A robot's turntable bearing has two gear rings, one above the other, each with 136 teeth of module 3 and a 20 degree pressure angle. One ring works the lift, the other turns the table. Each has its own gearbox, with the shaft pointing up, 229.5 mm from the bearing's centre. We want one gear that fits both places; 600 a year.

From the shaft's shoulder upward:
- lower ring's teeth: 0 to 16 mm;
- upper ring's teeth: 19 to 35 mm;
- shaft: 22 mm diameter, 34 long, with a 6 mm key from 3 to 31;
- cover above: 37 mm.

Either ring's tooth tips pass 22.5 mm from the shaft's axis. Peak torque is 75 N m, in both directions, with frequent starts. The gear must not creep along the shaft. It runs in grease under a cover.

The centre distance settles the teeth: 229.5 x 2 / 3 - 136 = 17, just enough to avoid undercut at 20 degrees.

To serve both rings, the gear is 35 long with teeth on only 16 mm of it. Teeth down it meets the lower ring, turned over the upper one. The plain part must slip past the other ring's tips at 22.5 mm, so its hub is 40 across, which leaves 2.5 mm.

At 75 N m the tooth force is 2.9 kN. On 16 mm of face that bends a tooth at about 200 MPa, so I use C45, hobbed and then induction hardened. The bore is ground after that. Between keyway and tooth root there are 7.6 mm of steel.

An M5 set screw through the hub, 26 mm from the toothed end, presses on the key and keeps the gear from creeping. It meets the key whichever way up the gear is fitted. The teeth are thinned by 0.15 mm to give backlash.

The model, in build123d:

```python
"""Pinion. Teeth down it meets the lower ring, teeth up the upper ring."""

import math
from functools import cache
from build123d import *

MODULE = 3
PINION_TEETH = 17
FACE = 16
BACKLASH = 0.15
GEAR_Z = 189
TABLE_GEAR_Z = 208
PINION_L, PINION_HUB_D, PINION_BORE, SET_SCREW_Z = TABLE_GEAR_Z + FACE - GEAR_Z, 40, 22, 26
KEYS, KEY_PLAY = {14: (5, 3, 2.3), 15: (5, 3, 2.3), 19: (6, 3.5, 2.8), 22: (6, 3.5, 2.8)}, 0.04  # DIN 6885, by shaft: width, depth in the shaft, depth in the hub
UP = (Align.CENTER, Align.CENTER, Align.MIN)
DOWN = (Align.CENTER, Align.CENTER, Align.MAX)


def polar(r, degrees, about=(0, 0)):
    return about[0] + r * math.cos(math.radians(degrees)), about[1] + r * math.sin(math.radians(degrees))


def seats(spots, z, down=False):
    return [Pos(x, y, z) * Rot(180 * down, 0, 0) for x, y in spots]


def holes(places, d, depth):
    with Locations(*places):
        Cylinder(d / 2, depth, align=DOWN, mode=Mode.SUBTRACT)


@cache
def toothed(teeth):
    """An involute spur gear, 20 degrees, with a tooth on +x."""
    pitch_r = MODULE * teeth / 2
    base_r, tip_r, root_r = pitch_r * math.cos(math.radians(20)), pitch_r + MODULE, pitch_r - 1.25 * MODULE

    def half(r):
        involute = lambda a: math.tan(a) - a
        return math.degrees((math.pi * MODULE / 2 - BACKLASH) / (2 * pitch_r) + involute(math.radians(20)) - involute(math.acos(min(base_r / r, 1))))

    low_r = max(base_r, pitch_r - MODULE)
    radii = [low_r + (tip_r - low_r) * k / 4 for k in range(5)]
    heel = min(half(low_r) + math.degrees(0.25 * MODULE / root_r), 170 / teeth)
    knee_r, knee = root_r + (low_r - root_r) / 3, half(low_r) + (heel - half(low_r)) * (0.3 if low_r == base_r else 0.6)  # the hob's fillet
    edges = []
    for a in (360 * k / teeth for k in range(teeth)):
        rising, falling = [polar(r, a - half(r)) for r in radii], [polar(r, a + half(r)) for r in radii]
        flank = Edge.make_spline if teeth < 100 else lambda p: Edge.make_three_point_arc(*p[::2])
        edges += [
            Edge.make_three_point_arc(polar(root_r, a - heel), polar(knee_r, a - knee), rising[0]),
            flank([Vector(p) for p in rising]),
            Edge.make_three_point_arc(rising[-1], polar(tip_r, a), falling[-1]),
            flank([Vector(p) for p in falling[::-1]]),
            Edge.make_three_point_arc(falling[0], polar(knee_r, a + knee), polar(root_r, a + heel)),
            Edge.make_three_point_arc(polar(root_r, a + heel), polar(root_r, a + 180 / teeth), polar(root_r, a + 360 / teeth - heel)),
        ]
    return Face(Wire(edges))


def keyway(bore, length):
    width, _, deep = KEYS[bore]
    Box(bore / 2 + deep, width + KEY_PLAY, length, align=(Align.MIN, Align.CENTER, Align.MIN), mode=Mode.SUBTRACT)


SET_SCREW_SEAT = Pos(PINION_HUB_D / 2, 0, SET_SCREW_Z) * Rot(0, 90, 0)

with BuildPart() as part:
    extrude(toothed(PINION_TEETH), FACE)
    Cylinder(PINION_HUB_D / 2, PINION_L, align=UP)
    holes(seats([(0, 0)], PINION_L), PINION_BORE, PINION_L)
    keyway(PINION_BORE, PINION_L)
    holes([SET_SCREW_SEAT], 5, PINION_HUB_D / 2)

result = part.part
```
